Cooling air enters an outdoor robot's plastic body through open slots low in its front and sides, and rain comes in with it. This part keeps that water away from the electronics behind, and holds two fans and two speakers. Datum: the robot's middle and the ground.

- The body's inside is 384 mm wide at 700 high and 354 at 830. Its curved front wall is 281 mm ahead of the middle at 697 high, and 217 at 830.
- The slots span 694 to 738 high.
- Fans: 80 mm square, 25 deep, M4 on a 71.5 mm square, centred 45 each side, 780 high.
- Speakers: 50 mm, 24 deep, two M4 screws 60 apart, centred 138 each side, 742 high.
- A spray baffle needs two M4 threads, 103 each side, 780 high.
- Equipment behind begins 147 mm ahead of the middle, and ends 695 high. The service port's cup, on the left wall, begins 163 ahead.

60 a year.

I let the water in and give it a way out: the part closes off a wet box behind the slots. It is one sheet of 5052, 1.9 mm thick, with a back wall and two bends for roof and floor. At 60 a year, laser and brake need no tool, and powder coat protects it.

The back stands 166 mm ahead of the middle, 3 mm clear of the port's cup. Fans and speakers hang behind it as far as 141, but stay above 705 high, and so pass over the equipment. The floor falls 1.5° forward, which is 3 mm over its depth, and meets the front wall 0.5 mm below the lower edge of the lowest slots, so rain runs out there, but for a film of that depth. The roof closes the box at 830, above the fans.

Floor and roof are cut to the curve of the front wall and the sides to their lean, about 0.2 mm short at the nearest. The edges are square and the walls lean, so the joint opens to about 1.2 mm at the undersides, and a bead of sealant fills it. The back has 76 mm openings for the fans and 44 mm for the speakers. Fourteen clinch nuts give M4 threads in thin sheet.

The model, in CadQuery:

```python
"""Vent duct."""

import math
import cadquery as cq

THIN = 1.9
WALL = 3  # formed and printed covers
DRAFT = 1.5  # of the formed covers, in hollow tools
WIDE_BOND = 0.2
BODY_Z = 684
FACE_LEAN = 25.5
SIDE_LEAN = 6.5
FACE_CROWN, FACE_PROUD = 620, 18
BODY_R = 18
FACE_Y, FACE_Z = -254, 802
SIDE_X, SIDE_Z = 196, 690
BEND_R = 2
DUCT_Y, DUCT_Z, DUCT_FALL = -166, (696.5, 830), 1.5  # its back, the tops of its floor and roof there, and the floor's fall to the lowest vents
BAFFLE = (180, 26, 22)
FAN_AT = (45, 780)
FAN_PITCH = 71.5
SPEAKER_AT = (138, 742)
SPEAKER_D = 50


def tan(degrees):
    return math.tan(math.radians(degrees))


def cos(degrees):
    return math.cos(math.radians(degrees))


CROWN_SHIFT = FACE_CROWN * tan(DRAFT)
CLINCH_HOLE = {4: 5.4, 5: 6.4, 6: 8.7}
FANS, SPEAKERS = ([(side * x, z) for side in (1, -1)] for x, z in (FAN_AT, SPEAKER_AT))
SPEAKER_SCREWS = [(0, -30), (0, 30)]
DUCT_SCREWS = [(x + a * FAN_PITCH / 2, z + b * FAN_PITCH / 2) for x, z in FANS for a in (-1, 1) for b in (-1, 1)]
DUCT_SCREWS += [(x + dx, z + dz) for x, z in SPEAKERS for dx, dz in SPEAKER_SCREWS]
BAFFLE_SCREWS = [(side * (BAFFLE[0] / 2 + BAFFLE[2] - 9), FAN_AT[1]) for side in (1, -1)]


def inside_front(x, z):
    """The y of the upper body's inner front, less a glue line."""
    out = math.sqrt((FACE_CROWN - WALL - WIDE_BOND) ** 2 - (abs(x) + CROWN_SHIFT) ** 2) - FACE_CROWN - FACE_PROUD
    return FACE_Y + (z - FACE_Z) * tan(FACE_LEAN) - out / cos(FACE_LEAN)


def inside_side(z):
    """The x of its inner side, less a glue line."""
    return SIDE_X - (z - SIDE_Z) * tan(SIDE_LEAN) - (WALL + WIDE_BOND) / cos(SIDE_LEAN)


def front_waste(top, half):
    """What to cut from the duct's floor or roof, whose top is that plane, to fit the inside of the body."""

    def at(x, z):
        return top.toLocalCoords(cq.Vector(x, inside_front(x, z), z))

    z = top.origin.z
    arc = [(x, at(x, z - at(x, z).z).y) for x in (0, half / 2, half)]
    kept = (
        cq.Workplane("XY")
        .moveTo(*arc[0])
        .threePointArc(arc[1], arc[2])
        .lineTo(half, 0)
        .lineTo(0, 0)
        .close()
        .extrude(2 * THIN, both=True)
        .edges(cq.selectors.NearestToPointSelector((*arc[2], 0)))
        .fillet(BODY_R - WALL)
        .mirror("YZ", union=True)
    )
    waste = (
        cq.Workplane("XY")
        .center(0, -100 - BEND_R - THIN / 2)
        .rect(500, 200)
        .extrude(2 * THIN, both=True)
        .cut(kept)
    )
    return cq.Workplane(obj=waste.val().moved(cq.Location(top)))


def make_vent_duct():
    """Walls off a wet box behind the vents, with a bead of adhesive sealant all round. Rain runs off its floor through the lowest slots; both fans blow inward from its back."""
    (z0, z1), back, reach = DUCT_Z, DUCT_Y - THIN / 2, 130
    low, high = z0 + BEND_R + 0.5, z1 - THIN - BEND_R  # where the back is flat

    def block(out):
        """A solid bounded by the sheet's middle surface, moved outward."""
        y0, y1, roof = back - reach + out, back + out, z1 - THIN / 2 + out
        floor = [z0 - THIN / 2 - out / cos(DUCT_FALL) + (y - back) * tan(DUCT_FALL) for y in (y0, y1)]
        return (
            cq.Workplane("YZ")
            .polyline([(y0, floor[0]), (y1, floor[1]), (y1, roof), (y0, roof)])
            .close()
            .extrude(200, both=True)
            .edges("|X and >Y")
            .fillet(BEND_R + THIN / 2 + out)
        )

    duct = block(THIN / 2).cut(block(-THIN / 2))

    edge = [
        (inside_side(low), BODY_Z),
        (inside_side(low), low),
        (inside_side(high - 4), high - 4),
        (inside_side(z1), high - 0.5),
        (inside_side(z1), z1 + 1),
    ]
    duct = duct.intersect(
        cq.Workplane("XZ", origin=(0, DUCT_Y + 1, 0))
        .polyline(edge + [(-x, z) for x, z in reversed(edge)])
        .close()
        .extrude(2 * reach + 1)
    )

    fall = math.radians(DUCT_FALL)
    floor_top = cq.Plane(origin=(0, back, z0), xDir=(1, 0, 0), normal=(0, -math.sin(fall), math.cos(fall)))
    roof_top = cq.Plane(origin=(0, back, z1), xDir=(1, 0, 0), normal=(0, 0, 1))
    duct = duct.cut(front_waste(floor_top, inside_side(low)))
    duct = duct.cut(front_waste(roof_top, inside_side(z1)))

    for d, spots in ((76, FANS), (SPEAKER_D - 6, SPEAKERS), (CLINCH_HOLE[4], DUCT_SCREWS + BAFFLE_SCREWS)):
        duct = duct.cut(
            cq.Workplane("XZ", origin=(0, DUCT_Y, 0)).pushPoints(spots).circle(d / 2).extrude(THIN)
        )
    return duct


result = make_vent_duct()
```
